- Base of a tower that carries half of a crawler's lifting head. Two upright cheeks are joined to its sides.
- Datum: the machine's centre plane, and the midpoint between the front and rear fixings.
- The cheeks' facing sides stand at 64 and 160 mm from the centre plane, and run from 67 mm behind the datum to 103 mm ahead.
- The deck below offers tapped M10 holes at 76 mm and M8 studs, 20 mm high, at 142 mm from the centre plane. Each pair is 47.5 mm before and behind the datum. The studs are welded on, with a bead 10 mm wide at the deck, 9 mm at its top and 1 mm high, and may stand 1 mm off.
- The studs take 1.6 mm washers and lock nuts 9.2 mm high.
- A cylinder swings down to 14 mm above the deck, over the front M10 hole.
- Load: 560 N m, tipping the tower forward.
- Wet, with sewage. 120 a year.

The tipping moment lifts the two rear fixings. With the foot 15 mm longer than the fixings at each end, they pull with 560 / 0.110 / 2 = 2.5 kN each.

The outer fixing lies 18 mm from its cheek. Taking 33 mm of plate as working, 8 mm gives 2,545 x 18 / 352 = 130 MPa in grade 304, under its yield of about 205. A 6 mm plate would reach 231. Thicker doesn't help either: on a 20 mm stud, 8 mm of foot and the washer leave 10.4 mm for a 9.2 mm lock nut, and a 10 mm foot would leave too little. A low M10 head on 8 mm also stays under the cylinder.

So it is a laser-cut rectangle, 125 x 96 x 8 mm, that fills the space between the cheeks. All four holes are 11 mm: normal clearance for M10, and 1.5 mm all round the thread of welded studs that wander.

Round the studs' weld beads plain holes would leave only 0.5 mm, and a stud that stands 1 mm off would hold the foot up off the deck. So the two outer holes are countersunk from below, 14 mm wide at 90 degrees, which leaves at least 1.5 mm round the bead too.

CAD program (CadQuery, mm):

```python
"""Tower foot. The origin is the middle of its underside, 112 mm from the machine's centre plane; y points away from that plane, z up from the deck."""

import cadquery as cq

CLEAR = {3: 3.4, 6: 6.6, 8: 9, 10: 11, 12: 13.5}  # clearance holes
HULL_W = 86
BLOCK = 20
BLOCK_W = HULL_W - BLOCK / 2
TOWER_SCREWS = (-85, 10)
TOWER_SCREW_W = 142
BEAD_SINK = 14  # width of the outer holes' countersinks, which clear the studs' weld beads
CHEEK_T, CHEEK_IN_W, CHEEK_OUT_W, FOOT_T = 8, 56, 160, 8

TOWER_WIDE = CHEEK_OUT_W - CHEEK_IN_W - CHEEK_T
TOWER_W, TOWER_X = CHEEK_OUT_W - TOWER_WIDE / 2, sum(TOWER_SCREWS) / 2

foot = (
    cq.Workplane("XY")
    .rect(TOWER_SCREWS[1] - TOWER_SCREWS[0] + 30, TOWER_WIDE)
    .pushPoints([(x - TOWER_X, w - TOWER_W) for x in TOWER_SCREWS for w in (BLOCK_W, TOWER_SCREW_W)])
    .circle(CLEAR[10] / 2)
    .extrude(FOOT_T)
)
rims = foot.faces("<Z").edges("%CIRCLE")  # of all four holes, on the underside
foot = rims.edges(">Y").chamfer((BEAD_SINK - CLEAR[10]) / 2)

result = foot
```
